Vials in a cardboard cryobox must stand apart in an 8 × 8 pattern. Design the divider: seven run each way at 15.5 mm pitch, symmetrical about the centre of the box floor, and one shape must serve all 14. That makes 2.8 million a year.

The tray is 125.4 mm square inside, with a 1 mm inside radius where floor meets wall. Near the top, a paper edge stands 0.12 mm proud of the walls. The dividers rest on the floor and need 0.5 to 1.2 mm of play at each end.

Vials have a 12.4 mm body and caps up to 13.5 mm, and are 47 to 49 mm tall. They need 1 mm of free width beyond the cap, and must stand 12 mm clear for gloved fingers.

The assembled set weighs about 0.2 N and must lift out in one piece, without glue. With the box on its side, a divider carries eight vials, 0.32 N. It must work at -196 °C.

White board, 0.5 mm thick, leaves cells 15 mm clear, which is 1.5 mm more than the widest cap. A strip of 123.5 × 32 mm has 0.96 mm of play at each end and leaves at least 15 mm of vial to grip.

Seven slots, 16 mm deep, take half the height. A second strip turned over therefore drops in flush, and one steel-rule die makes both directions.

The slots are 0.7 mm wide but bow sideways by 0.3 mm over 13 mm, so a straight strip has only 0.4 mm to pass. It flexes by 0.1 mm, a strain of 6 × 0.5 × 0.1 / 13² = 0.2%, and the friction holds the set together. The grip is still to be tested.

Slot mouths are rounded to 2.5 mm to lead the crossing strip in. The 1.5 mm corners clear the 1 mm floor radius and ride over the paper edge.

The model, in build123d:

```python
"""Divider strip. Stands on z = 0 along x, slots up."""

from build123d import *

STRIP = 0.5  # white divider board
CELLS, CELL = 8, 15  # clear width
PITCH = CELL + STRIP
STRIP_LENGTH, STRIP_HEIGHT = CELLS * PITCH - STRIP, 32
STRIP_CORNER = 1.5  # rides over the edge of the turn-in, and clears the floor's fold
SLOT, SLOT_DEPTH = 0.7, STRIP_HEIGHT / 2  # of one width throughout: two cutting rules back to back
SLOT_BOW, SLOT_RUN = 0.3, 13  # a slight bow flexes the crossing strip by 0.1, and that friction holds the grid together
SLOT_MOUTH = 2.5  # radius of the lead-in
LINES = [(n - CELLS / 2) * PITCH for n in range(1, CELLS)]
SLOT_LINE = [(-SLOT_BOW / 2, 0), (SLOT_BOW / 2, SLOT_RUN / 2), (-SLOT_BOW / 2, SLOT_RUN), (-SLOT_BOW / 2, SLOT_DEPTH)]

with BuildPart() as strip:
    with BuildSketch(Plane.XZ) as blank:
        Rectangle(STRIP_LENGTH, STRIP_HEIGHT, align=(Align.CENTER, Align.MIN))
        fillet(blank.vertices(), STRIP_CORNER)
        with Locations(*[(x, STRIP_HEIGHT - SLOT_DEPTH) for x in LINES]):
            Polygon(*[(u + SLOT / 2, v) for u, v in SLOT_LINE], *[(u - SLOT / 2, v) for u, v in reversed(SLOT_LINE)],
                    align=None, mode=Mode.SUBTRACT)
        fillet(blank.vertices().group_by(Axis.Y)[-1].sort_by(Axis.X)[1:-1], SLOT_MOUTH)
    extrude(amount=STRIP / 2, both=True)

result = strip.part
```
